The cord of a table's hand control plugs in low on the base, through a hole in a plastic cover. The socket must be held by the steel frame, so that a tug on the cord never reaches the cover.

Datum: on the top edge of a 10 mm thick upright steel plate, in the middle of its thickness and 20 mm from its outer end; x points forward, out through the cover. Two M4 threads are in that edge at y = ±14. A 22 mm hole through the plate, centred at y = 0, z = −22, lets the socket's cable out to the rear. The cover's inner wall is at x = 36, with an 18 mm hole centred at y = 0, z = −16. The socket faces forward there. It has an M14 × 1 neck 9 mm long and a body reaching 14 mm back from its mounting face, and goes in from behind with a 17 mm lock nut in front. The plug is an elbow, and its cord rises at x = 52.5. Allow 100 N of pull. Spills are possible. One per table, 150 a year.

The threads are on a horizontal edge and the socket faces forward, so one 90° bend does the job. I use 2.5 mm DC01, laser-cut, bent and zinc plated.

The foot lies on the plate's edge with two 4.5 mm holes. The flange hangs down in front, its outer face at x = 25 and its rear face at 22.5. That leaves 17.5 mm to the upright plate for the 14 mm socket body, and puts the socket's mouth at 31.5, just behind the cover's wall at 36.

The 14.2 mm hole is 16 mm below the foot, in line with the cover's. The flange runs down to 30 mm, so the lock nut has metal all round. Both legs are 40 mm wide. A 100 N pull straight forward bends the corner by about 1.7 N·m, which is 41 MPa. A pull up the cord bends more, for it lifts the foot, which only the screws at x = 0 hold down: there it is 100 N × 52.5 mm = 5.25 N·m. The two holes leave 31 mm of the width, so that is 163 MPa. DC01 may yield from 140 MPa, so in DC01 the bracket can stay bent. It must be made of 2.5 mm S235 instead, which yields from 235 MPa.

CAD program (build123d, mm):

```python
"""Socket bracket. Holds the cord's socket just behind the base cover, and takes the cord's pull into the frame."""

from typing import NamedTuple
from build123d import *

CORD_Z = 90
FRAME_TOP = 106
BRACKET_W, BRACKET_T, BRACKET_TAIL, BRACKET_REACH, BRACKET_DROP, BRACKET_PITCH = 40, 2.5, 7, 25, 30, 28  # for the cord's socket; tail and reach run from the middle of the plate's thickness
SOCKET_THREAD = 14
DOWN = (0, 0, -1)
UNDER = (Align.CENTER, Align.CENTER, Align.MAX)
PITCHES = {3: 0.5, 4: 0.7, 5: 0.8, 6: 1, 8: 1.25, 10: 1.5, 12: 1.75, 16: 2}
SIDES = (-1, 1)  # near, far


def facing(point, way):
    """A place whose z axis points that way."""
    return Plane(point, z_dir=way).location


class Holes(NamedTuple):
    """Like holes that enter at the points, along one direction or a list of them. kind: drill, ream or tap; counterbore: (diameter, depth)."""
    points: list
    along: tuple
    d: float
    depth: float
    kind: str = "drill"
    blind: bool = False
    counterbore: tuple = None
    fine: float = None

    @property
    def pitch(self):
        return self.fine or PITCHES[self.d]

    @property
    def ways(self):
        return [Vector(way) for way in (self.along if isinstance(self.along, list) else [self.along] * len(self.points))]


def face_holes(points, thickness, d, kind="drill", **more):
    """Holes through a plate that lies on z = 0."""
    return Holes([(x, y, thickness) for x, y in points], DOWN, d, thickness, kind, **more)


def drill(table):
    """Cuts the holes of a table from the part that is being built."""
    for holes in table:
        with Locations(*[facing(p, -way) for p, way in zip(holes.points, holes.ways)]):
            Cylinder(holes.d / 2, holes.depth, align=UNDER, mode=Mode.SUBTRACT)
            if holes.kind == "tap" and holes.blind:
                Cylinder((holes.d - holes.pitch) / 2, holes.depth + 3 * holes.pitch, align=UNDER, mode=Mode.SUBTRACT)
            if holes.counterbore:
                Cylinder(holes.counterbore[0] / 2, holes.counterbore[1], align=UNDER, mode=Mode.SUBTRACT)


def rounded_outline(corners):
    """A polygon of (x, y) or (x, y, corner radius)."""
    with BuildSketch() as outline:
        with BuildLine():
            Polyline(*[c[:2] for c in corners], close=True)
        make_face()
        for x, y, radius in (c for c in corners if len(c) == 3):
            fillet(outline.vertices().sort_by_distance((x, y, 0))[0], radius)
    return outline.sketch


BRACKET_SCREWS = [(0, s * BRACKET_PITCH / 2) for s in SIDES]

inside = BRACKET_REACH - BRACKET_T
with BuildPart() as bracket:
    with BuildSketch(Plane.XZ):
        add(rounded_outline([(-BRACKET_TAIL, 0), (inside, 0, BRACKET_T), (inside, -BRACKET_DROP), (BRACKET_REACH, -BRACKET_DROP), (BRACKET_REACH, BRACKET_T, 2 * BRACKET_T), (-BRACKET_TAIL, BRACKET_T)]))
    extrude(amount=BRACKET_W / 2, both=True)
    drill([face_holes(BRACKET_SCREWS, BRACKET_T, 4.5), Holes([(BRACKET_REACH, 0, CORD_Z - FRAME_TOP)], (-1, 0, 0), SOCKET_THREAD + 0.2, BRACKET_T)])

result = bracket.part
```
